- Trough that catches the overflow when eight pipetting probes are rinsed, and leads it to waste. 300 a year.
- Datum: midway between the tops of two posts; x right, y back, z up, mm.
- Posts: 19 in diameter at y ±62, each with an M6 thread in its top. They alone carry the part.
- A removable insert with eight wells stands in the trough: 19.05 wide in x, 99.6 long in y, 54 high. It must stay centred under the probes to about 2.5 and lift out by hand. Water runs over its top and out of its right side near the bottom.
- Waste: a hose fitting with an M8 thread, 16 long, screws in from below.
- Room: 57 to the left, where labware stands.
- Liquids: water, sample traces, 70% ethanol. Light load, 10 to 30 °C.

Water and ethanol call for a plastic that neither attacks, and 300 a year is too few for a mould. So the trough is milled from a solid PP block, 63.5 x 152.4 x 76.2 mm, with no joint that could leak.

The pocket is 40 x 100 mm and 57 mm deep, so the insert's top lies 3 mm below the rim and the overflow stays inside. The insert has 0.2 mm at each end. The 10 mm corner radii stop it after about 2.5 mm of sideways drift.

The drain is 14.5 mm right of the middle, beside the insert and not under it, on the side where the wells empty. The floor is 19.2 mm thick to take the fitting's 16 mm thread.

The insert stands flat on the floor, and on a plain floor water that runs over to the left could only seep past through the 0.2 mm gaps at the ends. So a groove 10 mm wide and 2 mm deep runs along y = 0, from 0.5 mm off the left wall under the insert to the drain. That leaves 17.2 mm of floor, still enough for the thread. The groove's ends are round, as a 10 mm cutter leaves them.

PP creeps under a tight screw. Each mounting hole is therefore 8.2 mm wide over its lower 40 mm, for a steel sleeve that carries the clamping force down to the post.

The part in OpenSCAD (millimetres):

```openscad
// Wash block. z is counted from the feet of the posts:
// their tops, the brief's datum, lie at z = 195.

$fn = 96;
eps = 0.01;

WASH = [63.5, 152.4, 76.2];
WASH_POST = [19.05, 195];  // diameter, height
WASH_SLEEVE = [8, 40];     // diameter, length
WASH_SCREWS_Y = 62;
CAP_HEAD = 10;             // ISO 4762, M6
TROUGH = [40, 100, 57];
TROUGH_R = 10;
DRAIN_X = 14.5;
DRAIN_D = 8;
GROOVE = [10, 2];          // width, depth

TROUGH_Z = WASH_POST[1] + WASH[2] - TROUGH[2];

module bore(d, span) {
    translate([0, 0, span[0]])
        cylinder(d = d, h = span[1] - span[0]);
}

module trough() {
    translate([0, 0, TROUGH_Z])
        linear_extrude(TROUGH[2] + eps)
            offset(r = TROUGH_R)
                square([TROUGH[0] - 2 * TROUGH_R, TROUGH[1] - 2 * TROUGH_R], center = true);
}

// Lets water from the left pass under the insert to the drain.
module groove() {
    hull()
        for (x = [-DRAIN_X, DRAIN_X])
            translate([x, 0, TROUGH_Z])
                bore(GROOVE[0], [-GROOVE[1], eps]);
}

module wash() {
    difference() {
        translate([-WASH[0] / 2, -WASH[1] / 2, WASH_POST[1]])
            cube(WASH);

        trough();
        groove();

        translate([DRAIN_X, 0, WASH_POST[1]])
            bore(DRAIN_D, [-eps, WASH[2]]);

        for (y = [-WASH_SCREWS_Y, WASH_SCREWS_Y])
            translate([0, y, WASH_POST[1] + WASH_SLEEVE[1]]) {
                bore(ceil(CAP_HEAD + 0.5), [0, WASH[2]]);
                // steel sleeves take the screws' clamp, since PP creeps
                bore(WASH_SLEEVE[0] + 0.2, [-WASH_SLEEVE[1] - eps, eps]);
            }
    }
}

wash();
```
